Plate for one sliding row of four fibre cassettes; 12,000 a year. Datum: mid-width, tray front, underside; mm.

- Plastic runners 8.5 wide, outer faces at x ±196.5, stand at z 1.2. Screw bosses: x ±192, y 11.5, 76, 140, 222 and 304.
- Three guides 12 wide, at x 0 and ±97, fill y 5.7 to 154.2. They stand at z 1.2 as far as y 43.5; behind y 45 their undersides are at z 2.75. Each has a screw hole in front and a 2.2 peg, 2.5 long, behind, both at z 5.6.
- Cassettes, 84.4 wide between guides, reach down to z 1.4 at y 28.5 to 41 and z 3 behind y 45. LC ports overhang in front.
- The row below reaches z -0.7; the next plate is at z 13.5.
- Shut, rails begin at y 40.5 and walls at y 41. Travel 110.
- Cassettes and guides weigh 4 N. Cords add 10 N and are led off sideways.
- Out, it takes 250 N sideways at its front corner and 30 N down.
- Pulled by fingers at either side.

Only 0.7 lies below the plate, so stiffness decides. Flat 1.2 steel spanning 385 with 9 N, itself included, would sag 1.8. Three rows of beads 1.5 high make the section about five times stiffer and bring this to 0.35. They stay 0.3 under the cassettes, and their gaps are staggered so that no fold line forms. Cords at the very front may still bring the plate down onto the row below.

For the sideways push the plate runs on under the runners as two braces, 40 narrowing to 10 wide, to y 310. With the tray out they remain 160 inside the rails.

All else is bent up from the sheet: two pull tabs 28 wide, two cord hooks behind them, and a lug at each end of each guide with a 2.5 hole. The front is cut back between the guides, under the ports. Runner screws are countersunk from below.

At 12,000 a year a progressive die pays; the DC01 is then powder coated.

The part in FreeCAD (millimetres):

```python
"""Tray. A beaded steel plate; pull tabs, cord hooks and the lugs of the guides are bent up from it."""

import math

import FreeCAD as App
import Part
from FreeCAD import Vector

T = 1.2  # sheet
BAY = 97
TRAY_R, TRAY_X = 0.8, 196.5
TRAY_BEND = T + TRAY_R
TAB_X, TAB_H, WING_X, WING_END = (192, 220), 8, 213.5, 34.5
HOOK_W, HOOK_Y = 7.5, 39.5
LUG_Y, LUG_H, LUG_HOLE, SCREW_Z = 4.5, 8.4, 2.5, 5.6
FLOOR_Y, FLOOR_END, REAR_LUG_Y = 28.5, 151, 156.2
BEAD_W, BEAD_R, BEAD_H, BEAD_Y, BEAD_PITCH, BEAD_GAP = 18, 5, 1.5, 55, 37, 6  # three rows of beads keep the plate from sagging
BEAD_ROWS = [(80, 194, 80), (180, 180), (80, 194, 80)]  # their lengths; with the gaps staggered the plate has no line to fold on
BEADS = [((sum(row[:i]) - sum(row[i + 1:]) + (2 * i + 1 - len(row)) * BEAD_GAP) / 2, BEAD_Y + n * BEAD_PITCH, length)
         for n, row in enumerate(BEAD_ROWS) for i, length in enumerate(row)]
BRACE_W, BRACE_END = (40, 10), 310  # the plate runs on under the runners' tails, and takes a sideways push on the open tray
ST22_SINK = 4.4
ST22_CLEAR = 2.8
RUNNER_SCREW_X = 192
RUNNER_SCREWS = (11.5, 76, 140, 222, 304)
GUIDE_W = 12
RUNNER_W = TRAY_X - 2 * BAY + GUIDE_W / 2
FRONT = Vector(0, -1, 0)
BACK = Vector(0, 1, 0)
UP = Vector(0, 0, 1)
GUIDES_X = [-BAY, 0, BAY]


def shape(*corners):
    """A plate with a polygon's outline; a third number rounds that corner."""
    points = [Vector(c[0], c[1], 0) for c in corners]
    plate = Part.Face(Part.makePolygon(points + points[:1])).extrude(UP * T)
    for x, y, radius in (c for c in corners if len(c) == 3):
        middle = Vector(x, y, T / 2)
        corner = min(plate.Edges, key=lambda e: e.CenterOfMass.distanceToPoint(middle))
        plate = plate.makeFillet(radius, [corner])
    return plate


def flange(at, inward, length, height, corner):
    """A bend and its leg. at: the middle of the sharp outer corner; inward: toward the sheet."""
    bend = TRAY_BEND
    inner, outer = bend - TRAY_R * math.sqrt(0.5), bend - bend * math.sqrt(0.5)  # middles of the two arcs
    side = inward.cross(UP)
    start = at - side * (length / 2)

    def point(u, v):
        return start + inward * u + UP * v

    profile = Part.Wire([
        Part.LineSegment(point(0, height), point(T, height)).toShape(),
        Part.LineSegment(point(T, height), point(T, bend)).toShape(),
        Part.Arc(point(T, bend), point(inner, inner), point(bend, T)).toShape(),
        Part.LineSegment(point(bend, T), point(bend, 0)).toShape(),
        Part.Arc(point(bend, 0), point(outer, outer), point(0, bend)).toShape(),
        Part.LineSegment(point(0, bend), point(0, height)).toShape(),
    ])
    leg = Part.Face(profile).extrude(side * length)
    ends = [e for e in leg.Edges if e.CenterOfMass.z > height - 0.01 and e.Length < T + 0.01]
    return leg.makeFillet(corner, ends)


edge, hook = TRAY_X - RUNNER_W, WING_X - HOOK_W
tray = shape((0, FLOOR_Y), (edge, FLOOR_Y, 5), (edge, 8), (TAB_X[0], TRAY_BEND + 1), (TAB_X[0], TRAY_BEND), (TAB_X[1], TRAY_BEND),
             (TAB_X[1], TRAY_BEND + 1.5), (WING_X, 7), (WING_X, HOOK_Y - TRAY_BEND), (hook, HOOK_Y - TRAY_BEND), (hook, WING_END, 2),
             (TRAY_X, WING_END, 4), (TRAY_X, BRACE_END, 3), (TRAY_X - BRACE_W[1], BRACE_END, 3), (TRAY_X - BRACE_W[0], FLOOR_END, 12), (0, FLOOR_END))
tray = tray.fuse(flange(Vector(sum(TAB_X) / 2, 0, 0), BACK, TAB_X[1] - TAB_X[0], TAB_H, 1.5))
tray = tray.fuse(flange(Vector(WING_X - HOOK_W / 2, HOOK_Y, 0), FRONT, HOOK_W, TAB_H, 2))
# the screws are sunk from below
for y in RUNNER_SCREWS:
    at = Vector(RUNNER_SCREW_X, y, 0)
    tray = tray.cut(Part.makeCylinder(ST22_CLEAR / 2, T, at))
    tray = tray.cut(Part.makeCone(ST22_SINK / 2, 0, ST22_SINK / 2, at))
tray = tray.fuse(tray.mirror(Vector(0, 0, 0), Vector(1, 0, 0))).removeSplitter()

for x in GUIDES_X:
    finger = Part.makeBox(GUIDE_W, REAR_LUG_Y - LUG_Y - 2 * TRAY_BEND, T,
                          Vector(x - GUIDE_W / 2, LUG_Y + TRAY_BEND, 0))
    tray = tray.fuse(finger)
    tray = tray.fuse(flange(Vector(x, LUG_Y, 0), BACK, GUIDE_W, LUG_H, 1))
    tray = tray.fuse(flange(Vector(x, REAR_LUG_Y, 0), FRONT, GUIDE_W, LUG_H, 1))
    tray = tray.cut(Part.makeCylinder(LUG_HOLE / 2, REAR_LUG_Y, Vector(x, 0, SCREW_Z), BACK))
tray = tray.removeSplitter()

for x, y, length in BEADS:  # beads
    long, wide = length + 2 * BEAD_H, BEAD_W + 2 * BEAD_H
    bead = Part.makeBox(long, wide, T + BEAD_H, Vector(x - long / 2, y - wide / 2, 0))
    bead = bead.makeFillet(BEAD_R + BEAD_H, [e for e in bead.Edges if e.BoundBox.ZLength > T])
    top = max(bead.Faces, key=lambda f: f.CenterOfMass.z)
    bead = bead.makeChamfer(BEAD_H, top.Edges)
    tray = tray.fuse(bead).removeSplitter().cut(bead.translated(Vector(0, 0, -T)))

result = tray.removeSplitter()
Part.show(result)
```
